The rotor of our 1.8° two-phase stepper is built from four short packs of sheets, with ring magnets 35 mm across between them. Please design the sheet. There are 80 in a motor, 0.5 mm thick, which makes 1,600,000 a year. Each pack is 20 of these and one end sheet, drawn separately, which is the same but pierced through wherever yours has something standing out to join it to the next.

It runs in a 38 mm stator bore with 0.08 mm of air all round, at up to 1,000 rpm. The stator's teeth have 1.4 mm gaps. The shaft is 9.98 across with one flat, 4.27 from its axis, and every pack sits on that same flat. The second and third packs must stand exactly half a tooth pitch from the first and fourth. I'd like one sheet to do for all of them.

The whole rotor gives 3.2 N m at peak. The packs have to hold together until they are bonded, and the outside is ground afterwards.

A two-phase motor with 1.8° steps needs 360 / (4 × 1.8) = 50 teeth, 7.2° apart. The outside is ground to 37.84, which leaves 0.08 in the bore. The sheet is blanked at 38.00, which gives the grinder 0.08 all round. Blanked at 37.84, it would lose the same 0.08 and double the air gap to 0.16. The tooth gaps are placed for the ground size. The end sheet needs the same 38.00, as it is ground with the rest of its pack.

The half pitch comes from where the teeth stand. They are set a quarter pitch off the line through the flat, so a pack that is turned over on the same flat lands 3.6° away. One die then serves all four packs.

Electrical steel suits the changing flux, and 1.6 million sheets a year suit a progressive die. The tooth gaps are round, 1.4 across like the stator's, so plain punches pierce them and leave teeth about 1 mm wide.

The bore is 10 with its flat at 4.3, which gives 0.02 and 0.03 of play for bonding. That play lets a pack turn about 0.7° either way on the flat, so a comb in the tooth gaps must hold the packs at their exact half pitch while the bond sets. Four half-sheared pegs, 2 across, sit on a radius of 12 at 45° to the flat. That pattern is symmetric about the flat. The last pegs of each pack, 0.25 high, sink into the holes of its end sheet, so none stands out against a magnet.

The model, in CadQuery:

```python
"""Rotor lamination."""

from math import cos, radians, sin, sqrt
import cadquery as cq

SHEET = 0.5
INTERLOCK_D, INTERLOCK_H, INTERLOCK_GRIP = 2, 0.25, 0.02  # half-sheared pegs, which the die presses into the next sheet
ROTOR_TEETH = 50
TOOTH_PITCH = 360 / ROTOR_TEETH
BORE_D = 38
AIR_GAP = 0.08
STACK_STOCK = 0.08  # left all round, and ground off once the packs are bonded
TOOTH_GAP_D, TOOTH_GAP_SINK = 1.4, 0.1
ROTOR_D = BORE_D - 2 * AIR_GAP
ROTOR_BORE, ROTOR_FLAT, INTERLOCK_R = 10, 4.3, 12


def polar(r, angle):
    return r * cos(radians(angle)), r * sin(radians(angle))


ROTOR_INTERLOCKS = [polar(INTERLOCK_R, a) for a in range(45, 360, 90)]
ROTOR_GAPS = [polar(ROTOR_D / 2 - TOOTH_GAP_SINK, 90 + (k + 0.25) * TOOTH_PITCH) for k in range(ROTOR_TEETH)]


def d_hole(diameter, flat_at):
    half_flat = sqrt((diameter / 2) ** 2 - flat_at**2)
    return (
        cq.Workplane("XY")
        .moveTo(-half_flat, flat_at)
        .threePointArc((0, -diameter / 2), (half_flat, flat_at))
        .close()
    )


tooth_gaps = cq.Workplane("XY").pushPoints(ROTOR_GAPS).circle(TOOTH_GAP_D / 2).extrude(SHEET)
sockets = cq.Workplane("XY").pushPoints(ROTOR_INTERLOCKS).circle(INTERLOCK_D / 2).extrude(INTERLOCK_H)
pegs = (
    cq.Workplane("XY")
    .workplane(offset=SHEET)
    .pushPoints(ROTOR_INTERLOCKS)
    .circle((INTERLOCK_D + INTERLOCK_GRIP) / 2)
    .extrude(INTERLOCK_H)
)

sheet = (
    cq.Workplane("XY")
    .circle(ROTOR_D / 2 + STACK_STOCK)
    .extrude(SHEET)
    .cut(tooth_gaps)
    .cut(d_hole(ROTOR_BORE, ROTOR_FLAT).extrude(SHEET))
    .cut(sockets)
    .union(pegs)
)

result = sheet
```
